In a robot's shoulder, this part joins three things on one axis: the lower arm's cast aluminium hub, the reducer's output and the motor. Distances run outward from the joint's middle plane.

- Hub: bore 200 H7, bolting face at 143 mm with sixteen M8 threads on a 222 mm circle, in a recess of 245 mm that ends at 163.
- Reducer output: 160 mm across with an O-ring round it at 141.5, face at 138, twelve M10 threads on a 136 mm circle, in four groups of three 22° apart. The reducer's fixed case, 184 mm across, begins at 150.
- Motor: face at 108, pilot 110 mm, four M8 screws on 145 mm.
- The reducer's grease is held by a 40 x 62 x 7 mm shaft seal.
- The arm is sealed to IP67.
- Peak torque 3,750 N m.
- The motor is changed with the reducer in place.
- 400 a year.

Everything here is round and concentric, so the flange is turned from a sawn disc and then drilled from both sides. It is 6061-T6, which is light and grows with the aluminium hub as the joint warms.

At the rim each M8 carries 3,750 / 0.111 / 16 = 2.1 kN, and each M10 at the output 3,750 / 0.068 / 12 = 4.6 kN. Class 12.9 preload holds both by friction. Bare M8 heads would press the aluminium with 29.5 kN / 69 mm² = 427 MPa, above its yield. The counterbores are therefore wide and deep enough for hardened washers, which bring it down to 215 MPa.

The output bolts go in from the motor side, with 17.5 mm of metal under them. The motor's pilot and threads are on the same face.

A seat for an O-ring at the output face and the seal's bore keep grease in. An O-ring groove in the 200 mm pilot keeps water and dust out of the arm, and so does the 160 mm bore, in which the reducer's own O-ring seals. A 186 mm recess clears the reducer's fixed case by 1 mm all round.

CAD program (FreeCAD, mm):

```python
"""J2 drive flange."""

import math
import FreeCAD as App
import Part
from FreeCAD import Vector


def circle_of(pcd, angles):
    """Points on a bolt circle: at the angles given, or so many evenly spaced from half a step."""
    angles = [(k + 0.5) * 360 / angles for k in range(angles)] if isinstance(angles, int) else angles
    return [(pcd / 2 * math.cos(math.radians(a)), pcd / 2 * math.sin(math.radians(a))) for a in angles]


PITCH = {3: 0.5, 4: 0.7, 5: 0.8, 6: 1, 8: 1.25, 10: 1.5, 12: 1.75, 16: 2, 24: 1.5}
CLEAR = {3: 3.4, 4: 4.5, 5: 5.5, 6: 6.6, 8: 9, 10: 11, 12: 13.5, 16: 18}
POINT = 140  # carbide drills
WIDE_PLAY = 0.1  # off the large pilots of reducers, drive flanges and journals
LEAD = 0.5  # lead-in chamfers
MOUTH = 1.25  # a side: the cone that leads an O-ring into its bore
CORD, CORD_GAP, CORD_WAY = 2, 1.5, 2.8  # O-rings: squeezed by a quarter, in grooves that they fill to three quarters
HARD_WASHERS = {6: (6.4, 12, 1.6), 8: (8.4, 16, 1.6), 10: (10.5, 20, 2)}  # a class 12.9 screw's preload presses 6061 with 210 to 220 MPa under them
HUB_HALF = 163

motor_pilot, motor_pilot_h, motor_pcd, motor_m = 110, 5, 145, 8
half, bore, m = HUB_HALF, 184, 8
out_face, out_d, case_front = 138, 160, 150
out_pcd, out_m = 136, 10
rim_d, rim_t, rim_pcd = 244, 20, 222
pilot, motor_face = 200, 108
input_seal = (40, 62, 7)
RING_BOLTS = 16
OUTPUT_ANGLES = [q + a for q in range(0, 360, 90) for a in (-22, 0, 22)]


def turned(profile):
    """A solid of revolution about z through (diameter, z)."""
    points = [Vector(d / 2, 0, z) for d, z in profile]
    section = Part.Face(Part.makePolygon(points + points[:1]))
    return section.revolve(Vector(0, 0, 0), Vector(0, 0, 1), 360)


def cutter(*steps):
    """What a tool leaves: steps of (diameter, depth), and the drill's point."""
    profile, top = [(0, 0)], 0
    for d, depth in steps:
        profile += [(d, -top), (d, -depth)]
        top = depth
    return turned([*profile, (0, -top - d / 2 / math.tan(math.radians(POINT / 2)))])


def sunk(m, depth):
    """Counterbored for a cap screw's hardened washer."""
    return cutter((HARD_WASHERS[m][1] + 1, washer_sink(m)), (CLEAR[m], depth))


def tapped(m, depth):
    return cutter((m, depth), (m - PITCH[m], depth + 2.5 * PITCH[m]))


def washer_sink(m):
    """The depth that takes a screw's head and its hardened washer."""
    return m + HARD_WASHERS[m][2] + 0.5


def mouth_depth(angle):
    return MOUTH / math.tan(math.radians(angle))


def placed(tool, points, z, rotation):
    return [tool.transformed(App.Placement(Vector(x, y, z), rotation).toMatrix()) for x, y in points]


def o_ring_groove(d, z, play):
    """In a pilot that goes into a bore of d."""
    return [(d - play, z - CORD_WAY / 2), (d - 2 * CORD_GAP, z - CORD_WAY / 2),
            (d - 2 * CORD_GAP, z + CORD_WAY / 2), (d - play, z + CORD_WAY / 2)]


GROOVE_AT = 6  # from a pilot's shoulder

input_seal_floor = out_face - CORD_GAP - input_seal[2] - 1
rim, room, c, ring = half - rim_t, case_front - 2, LEAD, out_face - CORD_GAP

flange = turned([
    (motor_pilot + 2 * c, motor_face),
    (pilot - 2, motor_face),
    (pilot - WIDE_PLAY, motor_face + 1),
    *o_ring_groove(pilot, rim - GROOVE_AT, WIDE_PLAY),
    (pilot - WIDE_PLAY, rim),
    (rim_d, rim),
    (rim_d, half),
    (bore + 2, half),
    (bore + 2, room),
    (out_d + 2 * MOUTH, room),
    (out_d, room - mouth_depth(20)),
    (out_d, out_face),
    (input_seal[1] + 4 * CORD, out_face),
    (input_seal[1] + 4 * CORD, ring),
    (input_seal[1] + 2 * c, ring),
    (input_seal[1], ring - c),
    (input_seal[1], input_seal_floor),
    (input_seal[0] + 4, input_seal_floor),
    (input_seal[0] + 4, motor_face + motor_pilot_h + c),
    (motor_pilot, motor_face + motor_pilot_h + c),
    (motor_pilot, motor_face + c),
])

outward = App.Rotation()
inward = App.Rotation(Vector(1, 0, 0), 180)

# rim bolts
holes = placed(sunk(m, rim_t + 0.5), circle_of(rim_pcd, RING_BOLTS), half, outward)
# output bolts
holes += placed(sunk(out_m, out_face - motor_face + 0.5), circle_of(out_pcd, OUTPUT_ANGLES), motor_face, inward)
# motor screws
holes += placed(tapped(motor_m, 2 * motor_m + 1), circle_of(motor_pcd, 4), motor_face, inward)

result = flange.cut(holes)
Part.show(result)
```
